- Closes the service opening in the back of a robot's cast torso, through which fitters reach the waist screws and the harness tie.
- Datum: centre of the torso's milled face, x across, y up the slope. The face leans 24° from upright.
- The face measures 198 × 148 mm, with corners of about 31 mm radius at the top and 53 mm at the bottom. The opening in it is 164 × 114 mm.
- M4 threads, 9 mm deep, at (±66, 65), (±90, 0) and (±44, −65).
- No working load beyond a leaning hand. The robot's own arms pass close behind, so no screw head may stand proud to catch a sleeve or cable.
- Dry indoor dust; taken off at every harness check.
- 200 a year.

A flat face needs only a flat plate, so the cover is laser cut from 5052 sheet. It is light to hold with one hand while the screws go in, and it does not rust where paint chips.

Screw heads must lie flush, and that sets the thickness. An M4 countersunk head is about 2.5 mm deep, so a 2 mm sheet would let it bottom on the casting before it clamps. The sheet is 3 mm.

The outline is 196 × 146 mm with 30 and 52 mm corners, 1 mm inside the torso's face all round. A small casting error then never leaves the sheet overhanging. It overlaps the opening by 16 mm on every side, which gives the six screws their land.

The part in CadQuery (millimetres):

```python
"""Torso cover."""

import cadquery as cq

CLEARANCE = {2.5: 2.7, 3: 3.4, 4: 4.5, 5: 5.5, 6: 6.6, 10: 11}
BACK_SIZE = (196, 146)
BACK_CORNERS = (30, 52)
SHEET = 3

BACK_SCREWS = [(side * x, y) for side in (1, -1) for x, y in ((66, 65), (90, 0), (44, -65))]

cover = (
    cq.Workplane("XY")
    .box(*BACK_SIZE, SHEET, centered=(True, True, False))
    .edges("|Z and >Y")
    .fillet(BACK_CORNERS[0])
    .edges("|Z and <Y")
    .fillet(BACK_CORNERS[1])
    .faces(">Z")
    .workplane(origin=(0, 0, SHEET))
    .pushPoints(BACK_SCREWS)
    .cskHole(CLEARANCE[4], 2 * 1.12 * 4, 90)
)

result = cover
```
